- Carries the pivot of a hooked bar that holds a lift's carriage down in transport.
- Datum: the front face of the base's cross tube, 80 mm high, and the lift's centre plane. The tube's corners are rounded to 8 mm, so the middle 64 mm of that face are flat.
- The pivot is a 20 mm stub with a flat end, tapped M10. Its axis is 76 mm ahead of the tube, at mid-height; its end seats 104 mm from the centre plane and points outward.
- The mast's side is 96 mm from the centre plane. Level with the pivot it has a recess, open to the side, with room for a bolt head.
- The bar pulls up and forward, 27 degrees from upright, with about 1 kN when the van jolts.
- 1,500 a year, for outdoor use.

There are 8 mm between the mast and the stub's seat. A 6 mm plate fills six of them and leaves 2 mm of air to the mast.

It is S235, laser cut, welded on edge to the cross tube and powder coated with the base. The shape follows the bending: 80 mm high at the weld, the tube's full height, and 44 at the front end. The front corners are rounded to 12 mm. An 11 mm hole takes an M10 bolt from the mast's side, with its head in the recess.

The upright part of the pull, 0.89 kN at 76 mm, bends the weld section with 68 N m. The plate meets the tube only on the flat between its rounded corners. Over 64 × 6 mm that is only 17 MPa, so the thickness comes from the space and from the plate used elsewhere in the base, not from strength.

CAD program (CadQuery, mm):

```python
"""Hold-down lug.

The origin is on the pivot's axis, in the face that the stub seats on.
X points back to the cross tube, Y up and Z outward, away from the mast.
Sizes named _V are measured ahead from the back of the mast.
"""

import cadquery as cq

CLEAR = {6: 6.6, 8: 9, 10: 11, 12: 13}  # clearance holes for bolts
THICK = 6
SEAT_V = -40
CROSS = 80
HOLD_V = 36
HOLD_BOSS = 44

back = HOLD_V - SEAT_V
lug = (
    cq.Workplane("XY")
    .polyline([
        (-HOLD_BOSS / 2, -HOLD_BOSS / 2),
        (back, -CROSS / 2),
        (back, CROSS / 2),
        (-HOLD_BOSS / 2, HOLD_BOSS / 2),
    ])
    .close()
    .extrude(-THICK)
    .edges("|Z and <X")
    .fillet(12)
)
bolt_hole = cq.Workplane("XY").circle(CLEAR[10] / 2).extrude(-THICK)

result = lug.cut(bolt_hole)
```
